Two cushions keep a 0.53 kg battery pack from rattling in its closed case while the wearer of an exoskeleton walks. Each lies on the pack's flat top, a board 17 mm wide, under a seat in the lid that measures 20 mm across the board and 18 mm along it; with the lid screwed down, 4.2 mm remain between the two faces. The case is dry inside and warms up with the cells, and 100 cushions are needed a year.

The gap of 4.2 mm has to stay filled although case, lid and pack all vary a little. A foam pad 6 mm thick does that: the lid squeezes it by 1.8 mm, or 30%, so it still presses if the gap grows by some tenths.

It is cut from flat sheet as a rectangle of 16 x 18 mm. The 16 mm keep it on the 17 mm board, and the 18 mm use the whole length of the lid's seat. Each cushion has 288 mm² less its corners, and half the pack's weight, 2.6 N, is only about 0.01 MPa on that. Corners of 2 mm radius don't tear or lift as sharp ones would.

CAD program (CadQuery, mm):

```python
"""Battery cushion. On top of the pack; the lid squeezes it by three tenths"""

import cadquery as cq

CUSHION_W = 18
CUSHION_T = 6

result = (
    cq.Workplane("XY")
    .box(CUSHION_W - 2, CUSHION_W, CUSHION_T, centered=(True, True, False))
    .edges("|Z")
    .fillet(2)
)
```
